A steering servo for model cars needs its underside closed after the circuit board has gone in. Heights count from the servo's base; y runs from the case centre, with the lead at +y.

- The case above ends at z 3.2, 20.3 x 39.3 mm outside. From y -3.5 to 13.1 it is 17.5 mm wide inside.
- Four 2 mm screws at x ±7.7, y ±17.2 clamp the stack from below. Their heads, 3.4 mm across and 0.9 high, must not stand below the base.
- The motor, 17 mm across at y -9.7, reaches down to z 1.2.
- The board is 17.2 mm wide with its underside at z 6.8. Ribs press on its top at y 2.2 and 11.2, and it must be held against them.
- A rubber grommet, 6 x 3.2 mm, is centred on the seam at the +y end.
- Needed: 30,000 a year, from tools that open straight.

The lid has to clamp the case and hold the board without extra fasteners. It is a shallow tray in PA6-GF30 with a 1 mm floor, which leaves 0.2 mm under the motor.

The corners stay solid. Each has a notch 1 mm deep, so a 0.9 mm screw head lies above the base and bears on 2.2 mm of plastic. Sideways `NOTCH` is 4.3 mm, which clears the head by 0.14 mm. At 4.2 mm the notch's rounded inner corner would clear it by 0.01 mm, less than the lid's play in the case, and heads would rub on it. Towards the motor, 4.3 mm leaves a neck only 0.25 mm thick between notch and tray, but the corner also hangs on the side and end walls.

Along both sides, rims 1 mm thick enter the case by 0.8 mm with 0.05 mm of play, and so locate the lid. From each rim two posts rise to z 6.6, right below the ribs at y 2.2 and 11.2. Each carries a pointed pip, 0.4 mm wide and 0.4 mm high, which the board crushes by 0.2 mm as the screws close the lid. The board lies between pip and rib there and does not bend. Plain posts up to z 6.8 would only just touch it and not surely hold it: with 0.08 mm off the board's thickness and 0.05 mm off both post and rib, it would be 0.18 mm loose. The pips are then still crushed by 0.02 mm. With the same errors the other way they are crushed by 0.38 mm, and the board stays clear of the posts. The lead's opening is half in the lid and half in the case, so it moulds as an open notch, and every feature draws straight.

The model, in FreeCAD:

```python
"""Bottom lid."""

from math import radians, tan
import FreeCAD as App
import Part
from FreeCAD import Vector

CASE_W, CASE_L, CASE_R = 20, 39, 1.6
DECK_Z = 22
LID_H = 3.2
MIDDLE_H = DECK_Z - LID_H
DRAFT = 0.5
SLOPE = tan(radians(DRAFT))
FOOT = MIDDLE_H * SLOPE  # what the draft adds to each side at the lower seam
SEAM_BREAK = 0.15
LEAD_IN, BREAK = 0.3, 0.1
WALL = 1.4
ROOM_W, ROOM_L, ROOM_CORNER = CASE_W - 2 * WALL, CASE_L - 2 * WALL, 5.1
RIM_PLAY = 0.05
CASE_SCREWS = [(i * 7.7, j * 17.2) for j in (-1, 1) for i in (-1, 1)]
CASE_SCREW_CLEAR = 2.2
LID_FLOOR, LID_RIM_T, LID_RIM_H, NOTCH_WALL = 1, 1, 0.8, 0.8
LID_CHAMFER = 0.5
NOTCH, NOTCH_H = 4.3, 1


class Gear:
    def __init__(self, module, teeth):
        self.pitch_d = module * teeth


def centres(driver, wheel):
    return (driver.pitch_d + wheel.pitch_d) / 2


MOTOR_PINION, WHEEL_1 = Gear(0.3, 10), Gear(0.3, 44)
PINION_3, OUTPUT_WHEEL = Gear(0.4, 13), Gear(0.4, 41)
OUTPUT_Y = 9.2
MIDDLE_Y = OUTPUT_Y - centres(PINION_3, OUTPUT_WHEEL)  # gears 1 and 3
MOTOR_Y = MIDDLE_Y - centres(MOTOR_PINION, WHEEL_1)
MOTOR_D = 17
BAY_Y = -3.5
BOARD_Z = 6.8
BOARD_RESTS, REST_T = [-7, 2], 1.4
PIP_D, PIP_H, PIP_CRUSH = 0.4, 0.4, 0.2  # the board crushes the pips on the posts and is held without play
POST_TOP = BOARD_Z + PIP_CRUSH - PIP_H
GROMMET_W = 6
GROMMET_H = 3.2


def rounded_rectangle(w, l, r, z=0):
    """A wire around the z axis at this height."""
    x, y = w / 2 - r, l / 2 - r
    centers = [(x, y), (-x, y), (-x, -y), (x, -y)]
    arcs = [
        Part.makeCircle(r, Vector(u, v, z), Vector(0, 0, 1), 90 * i, 90 * (i + 1))
        for i, (u, v) in enumerate(centers)
    ]
    edges = []
    for arc, following in zip(arcs, arcs[1:] + arcs[:1]):
        start = arc.valueAt(arc.LastParameter)
        end = following.valueAt(following.FirstParameter)
        edges += [arc, Part.makeLine(start, end)]
    return Part.Wire(edges)


def rounded_block(w, l, r, h):
    return Part.Face(rounded_rectangle(w, l, r)).extrude(Vector(0, 0, h))


def drafted_block(w, l, h, base):
    """A block that narrows upwards by the draft, its foot centred on base."""
    d = h * SLOPE
    block = Part.makeWedge(
        -w / 2, 0, -l / 2, -l / 2 + d, -w / 2 + d,
        w / 2, h, l / 2, l / 2 - d, w / 2 - d,
    )
    return block.rotated(Vector(0, 0, 0), Vector(1, 0, 0), 90).translated(base)


def room_sketch(grow=0):
    """The inside of the case in plan, its corners left full for the screws."""
    x, y, corner = ROOM_W / 2 + grow, ROOM_L / 2 + grow, ROOM_CORNER + 0.6 * grow
    half = [(x - corner, -y), (x, corner - y), (x, y - corner), (x - corner, y)]
    points = [Vector(u, v, 0) for u, v in half + [(-u, v) for u, v in reversed(half)]]
    return Part.Face(Part.makePolygon(points + points[:1]))


def lead_opening(z):
    """The grommet's notch through the end wall, with the seam at this height."""
    opening = rounded_block(GROMMET_W, GROMMET_H, 1, 3 * WALL)
    opening = opening.rotated(Vector(0, 0, 0), Vector(1, 0, 0), 90)
    return opening.translated(Vector(0, CASE_L / 2 + WALL, z))


width, length = CASE_W + 2 * FOOT, CASE_L + 2 * FOOT
corners = [Vector(i * width / 2, j * length / 2, 0) for j in (-1, 1) for i in (-1, 1)]

# Body, narrower towards the bottom, with both its rims chamfered
lid_slope = tan(radians(1))
sections = []
for z, inset in [
    (0, LID_H * lid_slope + LID_CHAMFER),
    (LID_CHAMFER, (LID_H - LID_CHAMFER) * lid_slope),
    (LID_H - SEAM_BREAK, SEAM_BREAK * lid_slope),
    (LID_H, SEAM_BREAK),
]:
    sections.append(rounded_rectangle(width - 2 * inset, length - 2 * inset, CASE_R + FOOT - inset, z))
lid = Part.makeLoft(sections, True, True)

# Corner notches for the screw heads
notch = rounded_block(2 * NOTCH, 2 * NOTCH, 1.8, NOTCH_H)
lid = lid.cut([notch.translated(c) for c in corners])
lid = lid.cut([Part.makeCylinder(CASE_SCREW_CLEAR / 2, LID_H, Vector(x, y, 0)) for x, y in CASE_SCREWS])

# Tray, clear of the notches
tray = room_sketch(FOOT).extrude(Vector(0, 0, LID_H))
notch_wall = rounded_block(2 * (NOTCH + NOTCH_WALL), 2 * (NOTCH + NOTCH_WALL), 1.8 + NOTCH_WALL, LID_H)
tray = tray.cut([notch_wall.translated(c) for c in corners])
tray = tray.fuse(Part.makeCylinder(MOTOR_D / 2 + 0.15, LID_H, Vector(0, MOTOR_Y, 0))).removeSplitter()
lid = lid.cut(tray.translated(Vector(0, 0, LID_FLOOR)))

# Rims that enter the middle case, and posts that carry the board
rim_x = ROOM_W / 2 + FOOT - RIM_PLAY
rim_front, rim_back = BAY_Y + RIM_PLAY, ROOM_L / 2 - ROOM_CORNER
rim_l, rim_y = rim_back - rim_front, (rim_front + rim_back) / 2
rims = []
for side in (-1, 1):
    rims.append(
        Part.makeBox(
            2 * LID_RIM_T, rim_l, LID_H - LID_FLOOR,
            Vector(side * rim_x - LID_RIM_T, rim_front, LID_FLOOR),
        )
    )
    x = side * (rim_x - LID_RIM_T / 2)
    rims.append(drafted_block(LID_RIM_T, rim_l, LID_RIM_H, Vector(x, rim_y, LID_H)))
    for y in BOARD_RESTS:
        rims.append(
            drafted_block(
                LID_RIM_T - 2 * LID_RIM_H * SLOPE, 2 * REST_T, POST_TOP - LID_H - LID_RIM_H,
                Vector(x, OUTPUT_Y + y, LID_H + LID_RIM_H),
            )
        )
lid = lid.multiFuse(rims).removeSplitter()
lead_edges = [
    e for e in lid.Edges
    if abs(e.CenterOfMass.z - POST_TOP) < 1e-4 and abs(e.CenterOfMass.x) > rim_x - BREAK
]
lid = lid.makeChamfer(LEAD_IN, lead_edges)

# Pips, in the middle of what the chamfer leaves of the posts' tops
pip_x = rim_x - (LID_RIM_T + LEAD_IN) / 2
pips = [
    Part.makeCone(PIP_D / 2, BREAK / 2, PIP_H, Vector(side * pip_x, OUTPUT_Y + y, POST_TOP))
    for y in BOARD_RESTS
    for side in (-1, 1)
]
lid = lid.multiFuse(pips)
lid = lid.cut(lead_opening(LID_H)).removeSplitter()

result = lid
Part.show(result)
```
